The facing plate hides the tile opening of a built-in shower valve and is its largest visible surface. 3,000 a year; we can't pay for a large press tool.

From the plate's middle:
- a Ø75 cover at the centre and Ø32 shrouds 67 above and below pass through it; it must slide along them, as wall depth varies;
- two M5 countersunk screws, 90° heads to ISO 10642, 95 above and below, pull it to the wall against a foam gasket;
- the tile opening is 120 × 210, to be lapped by at least 15 all round;
- levers on the shrouds' axes sweep up to 137 above and below the middle and 64 to either side, and should have plate behind them throughout;
- total size within 170 × 310.

It lives in daily spray and must match polished metal taps.

Without a press tool, a thin shell with folded edges is out. I take flat brass sheet, C260, 5 mm thick, laser cut oversize. Edges, openings and countersinks are milled, then the plate is polished and plated.

The height is 277.5 mm, so the plate's edge lies just beyond the levers' highest sweep. The width of 154 mm laps the tile opening by 17 mm a side and covers the sideways sweep.

The openings are Ø75.5 and Ø32.5. A quarter of a millimetre all round lets the plate slide along cover and shrouds, and keeps the gap hard to see. Between them stands a 13 mm web.

The screw holes are Ø5.5, countersunk to Ø11.2. That goes 2.85 mm deep and leaves a 2.15 mm land under the heads, so they don't pull through a knife edge. The outer front edges are rounded by 0.5 mm for the hand and for the plating.

The part in OpenSCAD (millimetres):

```openscad
// Facing plate.

$fn = 96;

PLATE_W = 154;
PLATE_H = 277.5;
PLATE_T = 5;
FLOW_Y = 67;
SCREW_Y = 95;
EDGE_R = 0.5;  // on the outer edges of the trim
TRIM_PLAY = 0.5;
SCREW_HOLE = 5.5;
SCREW_HEAD = 11.2;
COVER_D = 75;
SHROUD_D = 32;
FLOWS = [[0, FLOW_Y], [0, -FLOW_Y]];
SCREWS = [[0, SCREW_Y], [0, -SCREW_Y]];
eps = 0.01;

// round post with a domed top
module corner_post() {
    rotate_extrude() {
        square([EDGE_R, PLATE_T - EDGE_R]);
        translate([0, PLATE_T - EDGE_R])
            intersection() {
                circle(r = EDGE_R);
                translate([0, -eps]) square([EDGE_R, EDGE_R + 2 * eps]);
            }
    }
}

module blank() {
    hull()
        for (x = [-1, 1], y = [-1, 1])
            translate([x * (PLATE_W / 2 - EDGE_R), y * (PLATE_H / 2 - EDGE_R), 0])
                corner_post();
}

module hole(d) {
    translate([0, 0, -eps])
        cylinder(d = d, h = PLATE_T + 2 * eps);
}

// 90 degree countersink, open at the top face
module csk_hole(d, head_d) {
    hole(d);
    translate([0, 0, PLATE_T - head_d / 2])
        cylinder(r1 = 0, r2 = head_d / 2 + eps, h = head_d / 2 + eps);
}

module plate() {
    difference() {
        blank();
        hole(COVER_D + TRIM_PLAY);
        for (p = FLOWS)
            translate(p) hole(SHROUD_D + TRIM_PLAY);
        for (p = SCREWS)
            translate(p) csk_hole(SCREW_HOLE, SCREW_HEAD);
    }
}

plate();
```
